Two motor rings turn independently on a fixed 7.99 mm spindle, 1 mm apart face to face. This part sits between the inner rings of their bearings, which are 9 mm across, and gives the front ring its end stop. Take the front ring's rear face as datum: a 0.2 shim fills the rear of the gap, and the part fills the remaining 0.8. The spindle has a flat 3.65 from its axis, facing down (270°). The front ring has an arc-shaped groove in its rear face, 3 wide and 1.2 deep at radius 9.5, whose middle lies at 210° when the ring is at home and whose round ends are centred 46.5° to either side; they must meet the stop after about 48°. A finger may push the ring against the stop with 20 N at radius 20. 400 a year.

The finger puts 20 x 20 / 9.5 = 42 N on the stop, and only 1 mm of gap is there to carry it back to the spindle. A pin pressed into so thin a sheet would work loose, so sleeve, blade and lug are one piece, milled from 7075 sheet taped to a plate.

The sleeve is 9 mm across and 0.8 long, so ahead it bears on the inner ring alone. The blade is 0.55 thick and flush with the sleeve's rear face: 0.2 clears the ring behind and 0.25 the ring ahead. It tapers from 12 mm wide round the spindle to 4 at the lug. Beside the sleeve it is about 9 mm wide, and 42 N at 5 mm of lever bends it in its plane to about 30 MPa. The push meets the lug about 1 mm out of that plane, which adds a twist of up to some 90 MPa in shear near the lug; 7075 carries that.

The lug is 2.5 mm thick and reaches 0.9 into the 1.2 deep groove. The bore has a flat of its own, with 0.06 of play on the spindle's, so the lug stands at 210° to within about 2°.

CAD program (FreeCAD, mm):

```python
"""Middle spacer. z = 0 is its rear face, 0.8 behind the front ring's rear face; z points forward and y up."""

import FreeCAD as App
import Part
from FreeCAD import Vector
from math import acos, cos, degrees, radians, sin, sqrt

LEG_ANGLES = (-60, 60, 180)         # home angles of the product's three rings; leg 1 is the front ring here
FLANGE_CIRCLE_R = 9.5
DOWEL_ANGLE = 90
DOWEL_D = 2.5
DOWEL_L = 6
DOWEL_Z = -0.7
RING_GAP = 1
FIRST_RING_Z = 4.4
SLEEVE_D, SLIP = 9, 0.03            # what bears on the inner rings, and its play on the spindle
RING_SHIM_T = 0.2
SPACER_L = RING_GAP - RING_SHIM_T
BLADE_D, BLADE_TIP_D, BLADE_T = 12, 4, 0.55         # a spacer's blade carries the next ring's stop
LUG_L = DOWEL_Z + DOWEL_L - FIRST_RING_Z
NOTCH_W = 2
SPINDLE_D = 7.99
SPINDLE_FLAT = 3.65


def polar(r, angle):
    return Vector(r * cos(radians(angle)), r * sin(radians(angle)), 0)


STOP_ANGLE = DOWEL_ANGLE - LEG_ANGLES[0]    # from a ring's home angle to the middle of its groove


def hub_bore_outline():
    bore_r, corner_r = (SPINDLE_D + SLIP) / 2, NOTCH_W / 2
    flat_y = -SPINDLE_FLAT - 2 * SLIP
    # centre of the round between the flat and the bore, on the +x side
    y = flat_y + corner_r
    x = sqrt((bore_r - corner_r) ** 2 - y ** 2)
    angle = degrees(acos(x / (bore_r - corner_r)))
    right, left = Vector(x, y, 0), Vector(-x, y, 0)
    bore_right, bore_left = polar(bore_r, -angle), polar(bore_r, 180 + angle)
    flat_right, flat_left = Vector(x, flat_y, 0), Vector(-x, flat_y, 0)
    middle = (90 + angle) / 2
    return Part.Face(Part.Wire([
        Part.Arc(bore_right, Vector(0, bore_r, 0), bore_left).toShape(),
        Part.Arc(bore_left, left + polar(corner_r, 180 + middle), flat_left).toShape(),
        Part.LineSegment(flat_left, flat_right).toShape(),
        Part.Arc(flat_right, right + polar(corner_r, -middle), bore_right).toShape(),
    ]))


def lug_at(leg):
    return polar(FLANGE_CIRCLE_R, LEG_ANGLES[leg] + STOP_ANGLE)


def blade_outline(leg):
    toward, flank = LEG_ANGLES[leg] + STOP_ANGLE, degrees(acos((BLADE_D - BLADE_TIP_D) / 2 / FLANGE_CIRCLE_R))
    root, tip = ([centre + polar(d / 2, toward + side * flank) for side in (-1, 1)] for centre, d in ((Vector(0, 0, 0), BLADE_D), (lug_at(leg), BLADE_TIP_D)))
    return Part.Face(Part.Wire([
        Part.Arc(root[1], polar(-BLADE_D / 2, toward), root[0]).toShape(),
        Part.LineSegment(root[0], tip[0]).toShape(),
        Part.Arc(tip[0], polar(FLANGE_CIRCLE_R + BLADE_TIP_D / 2, toward), tip[1]).toShape(),
        Part.LineSegment(tip[1], root[1]).toShape(),
    ]))


leg = 1

blade = blade_outline(leg).extrude(Vector(0, 0, BLADE_T))
sleeve = Part.makeCylinder(SLEEVE_D / 2, SPACER_L)
lug = Part.makeCylinder(DOWEL_D / 2, SPACER_L + LUG_L, lug_at(leg))
bore = hub_bore_outline().extrude(Vector(0, 0, SPACER_L))

result = blade.multiFuse([sleeve, lug]).cut(bore).removeSplitter()
Part.show(result)
```
